A pallet truck's lifting crank consists of two 10 mm plates, 38 mm apart, that must act as one piece on a 20 mm pivot pin. This part joins them round the pivot. Bushes of 23 mm outside diameter sit in the plates only, and their bores have to be machined in one pass through the whole crank. Round the pivot the plates have a radius of 25 mm. A ram pushes between them with up to 16.8 kN, 66 mm from the pivot, and one plate may at worst take all of it. At full lift the ram's plunger passes 29 mm from the pivot's axis. Indoor use; 400 a year.

If one plate takes the full thrust, the hub passes 16.8 kN × 66 mm = 1.11 kN·m to the other. A tube of 40 mm outside and 23 mm inside has a torsional modulus of 11,190 mm³, so the shear stress is 99 MPa. That suits S355, which also welds readily to the plates.

Forty millimetres leaves 5 mm of plate all round for the weld, and 9 mm to the plunger.

I turn it from bar, 38 mm long, which sets the distance between the plates. The bore is reamed to 23 mm through plates and hub together after welding, so the two bushes share one axis. Inside the hub the 20 mm pin then runs clear by 1.5 mm all round. Small chamfers at the ends are the only other features.

The model, in CadQuery:

```python
"""Crank hub. Welded between the two plates, it makes the crank one piece."""

import cadquery as cq

BUSH_OD = 23
EYE_GAP = 38
CRANK_HUB_D = 40

hub = (
    cq.Workplane("XY")
    .circle(CRANK_HUB_D / 2)
    .circle(BUSH_OD / 2)
    .extrude(EYE_GAP)
    .edges("%CIRCLE")
    .chamfer(0.5)
)

result = hub
```
